At the head end of a guitar's fingerboard, six steel strings need a fixed edge that spaces them and starts their sounding length. The seat is the neck's flat face, 44.5 mm wide, with 5 mm between the end of the fingerboard and the headplate. The fingerboard is 6 mm thick there with a 406 mm radius, and its frets stand 1 mm high. The outer strings are 37 mm apart and the rest evenly between; from the bass side they measure 1.35, 1.07, 0.81, 0.61, 0.41 and 0.30 mm. Beyond the seat they bend down 14 to 17 degrees to the tuners. Total pull is 845 N. Strings must slide through when tuned, and no animal material is allowed. 400 pieces a year.

The strings press down with about 845 x sin 15° = 220 N and saw back and forth at every tuning. Bone is ruled out, so I choose phenolic laminate, which is hard, uniform and mills cleanly.

The blank fills the 5 mm seat and stands 8.2 mm high at the middle, with its top at the fingerboard's radius. At the front the slot floors follow the same radius, 7.3 mm up at the middle. That is 0.3 mm above the fret tops, which are 7 mm up there, so an open string clears the first fret without being hard to press.

Each slot is 0.1 mm wider than its string, so it guides without gripping. The floors fall 10 degrees towards the head, so the string bears at the front edge, where its length is measured. The rear upper edge is rounded to 2 mm and the upper corners to 3 mm for the hand. The slots are cut with a 0.4 mm saw, which leaves a small flat in the wider floors.

The part in CadQuery (millimetres):

```python
"""Nut."""

import math
import cadquery as cq

NUT_W = 44.5
NUT_T = 5
BOARD_R = 406
NUT_SPREAD = 37
GAUGES = (1.35, 1.07, 0.81, 0.61, 0.41, 0.3)
NUT_H, NUT_FLOOR, NUT_FALL, NUT_ROUND = 8.2, 7.3, 10, 2
NUT_SLOTS = [round(gauge + 0.1, 2) for gauge in GAUGES]
NUT_SAW = 0.4  # the slots' round floors keep a flat as wide as the saw


def sag(x, radius=BOARD_R):
    return radius - math.sqrt(radius**2 - x**2)


STRING_AT = [k / 5 - 0.5 for k in range(6)]


def arched(width, height):
    """An outline that stands on y = 0, its upper edge at the fingerboard's radius."""
    shoulder = height - sag(width / 2)
    return (
        cq.Workplane("XY")
        .moveTo(-width / 2, 0)
        .lineTo(width / 2, 0)
        .lineTo(width / 2, shoulder)
        .threePointArc((0, height), (-width / 2, shoulder))
        .close()
    )


nut = (
    arched(NUT_W, NUT_H)
    .extrude(-NUT_T)
    .edges("|Z")
    .edges(">Y")
    .fillet(NUT_ROUND + 1)
    .faces("<Z")
    .edges("not <Y")
    .fillet(NUT_ROUND)
)

for k, width in zip(STRING_AT, NUT_SLOTS):  # the slots fall towards the head
    slot = cq.Workplane("XY").box(width, 4, 4 * NUT_T, centered=(True, False, True))
    if width > NUT_SAW:
        slot = slot.edges("|Z").fillet((width - NUT_SAW) / 2)
    nut = nut.cut(
        slot.rotate((0, 0, 0), (1, 0, 0), -NUT_FALL)
        .translate((NUT_SPREAD * k, NUT_FLOOR - sag(NUT_SPREAD * k), 0))
    )

result = nut
```
